The upright ball screw of a lift hangs from its top bearing. Its lower end only needs steadying. Heights are from the top of the steel floor plate, on the screw's axis.

- Screw: shoulder at 29 mm, end at 8 mm, journal 25 mm.
- Bearing: 25 × 52 × 15 mm, hung under the shoulder by a circlip of 33 mm outside diameter.
- The bearing must be free to move up and down as the screw warms.
- Floor plate: 140 mm wide here, with four M6 threads on an 80 mm circle, at 45° to its edges.
- The screw's true position may be up to 0.4 mm off the threads' centre.
- The heads of the lift nut's screws come down to 77 mm.
- 600 rpm; radial load under 100 N.
- Dry, some dust. One per lift, 150 lifts a year.

Everything here is round, so the housing is turned from 6061 bar and then drilled. The load is too small to need steel.

The bearing hangs between 14 and 29 mm. Its 52 mm seat runs from 9 mm up to the top at 29 mm, which leaves 5 mm below the outer ring for movement. The seat is bored to H7, 52.00 to 52.03 mm, so the outer ring, which is never over 52.00 mm, can slide. Beneath it a 45 mm bore gives room for the end of the screw. The body is 66 mm in diameter, a 7 mm wall around the bearing.

A 94 mm flange, 10 mm thick, stands on the plate. Its four holes are 7 mm for M6 screws, so the housing can move 0.5 mm each way. It is slipped onto the bearing, finds its own centre on the hanging screw and is then tightened, so the screw isn't forced sideways. The heads clear the body by 2 mm.

The part in CadQuery (millimetres):

```python
"""Foot bearing housing."""

import math
import cadquery as cq


def polar(radius, angle, about=(0, 0)):
    return about[0] + radius * math.cos(math.radians(angle)), about[1] + radius * math.sin(math.radians(angle))


def ring(circle, count, start=0, about=(0, 0)):
    return [polar(circle / 2, start + k * 360 / count, about) for k in range(count)]


WIDE = {4: 4.8, 5: 5.8, 6: 7}  # ISO 273 coarse
LEAD_IN = 0.5
LIFT_BEARING = dict(d=25, od=52, b=15, race=33.6)
HOUSING = dict(od=66, h=29, seat=20, relief=45, flange=94, t=10, screws=ring(80, 4, 45))

h = HOUSING
housing = (
    cq.Workplane("XY")
    .circle(h["flange"] / 2)
    .extrude(h["t"])
    .union(cq.Workplane("XY").workplane(offset=h["t"]).circle(h["od"] / 2).extrude(h["h"] - h["t"]))
    .cut(cq.Workplane("XY").circle(h["relief"] / 2).extrude(h["h"]))
    .cut(cq.Workplane("XY").workplane(offset=h["h"] - h["seat"]).circle(LIFT_BEARING["od"] / 2).extrude(h["seat"]))
)

# A lead-in chamfer on the rim of the bearing seat
housing = housing.faces(">Z").edges(cq.selectors.RadiusNthSelector(0)).chamfer(LEAD_IN)

housing = housing.cut(
    cq.Workplane("XY").pushPoints(h["screws"]).circle(WIDE[6] / 2).extrude(h["t"])
)  # it finds its place on the screw before it is tightened

result = housing
```
